When a gust catches one of the robot's two side doors, a 3 mm wire rope stops it at 90°. I need the anchor for the rope's inner end, inside the box.

Measure from the point where the rope must attach. The only strong member nearby is the steel angle under the roof. The underside of its horizontal leg is 102.6 mm above that point. The inner face of its upright leg is 27.4 mm outboard, and that leg ends 45.5 mm above the point. The door's rubber seal lies 26 mm outboard and reaches up to 31 mm above the point; keep well off it. The shut door's top lip comes nearer still: its edge is 14 mm outboard, 19 to 21 mm above the point. It must not touch.

A slammed door pulls with up to 1 kN, level and slantwise: about 750 N along the machine and 700 N outward. Ten robots a year, two doors each.

The rope's point hangs well below the angle, so the anchor is a plate that reaches down from it. It stands across the machine and fits into the angle's inner corner, where it is welded to both legs: 21 mm along the top and 47 mm down the upright leg. Its upper outer corner is clipped by 8 mm at 45°, because a rolled angle's root radius of about 6 mm would hold a square corner nearly 2 mm off both legs.

Below that leg the plate must avoid the seal and the door's lip. Its outer edge steps in from 27 to 11 mm, so the lower part is a 22 mm wide tongue, and the plate stays nearly 10 mm clear of the rubber. The shut door's lip is only 3 mm from the tongue, so the tongue can't grow outward; as the door opens, the lip moves away.

The pull along the machine bends the plate across its 6.35 mm thickness, where it is weakest. At the top of the tongue, 28 mm above the hole, 750 N causes about 142 MPa, and the outward 700 N adds 38 MPa across the width. S355 takes the 180 MPa with room to spare.

An 8 mm hole lets the rope's loop through before it is crimped. Rounded corners spare hands and cable. The whole shape is one laser cut, painted with the box.

The model, in CadQuery:

```python
"""Stay lug."""

import cadquery as cq

SKIN = 2.28
SHEET = 3.04
PLATE_6 = 6.35

BOX_Y = 400
BOX_TOP = 1150
WALL_Y = BOX_Y - SKIN
ROOF_LOW = BOX_TOP - SHEET
DOOR_TOP = 1062
STAY_Y = 364
STAY_Z = DOOR_TOP - 24
STAY_CLIP = 8  # clears the angle's root radius

web, top = WALL_Y - PLATE_6 - STAY_Y, ROOF_LOW - PLATE_6 - STAY_Z
lug = (
    cq.Workplane("XY")
    .polyline([(-11, -11), (11, -11), (11, 28), (web, 48), (web, top - STAY_CLIP), (web - STAY_CLIP, top), (-2, top), (-11, 28)])
    .close()
    .extrude(PLATE_6)
    .edges("|Z")
    .edges(cq.selectors.BoxSelector((-12, -12, -1), (12, 29, PLATE_6 + 1)))
    .fillet(10)
    .faces("<Z")
    .workplane(origin=(0, 0, 0))
    .hole(8)
)

result = lug
```
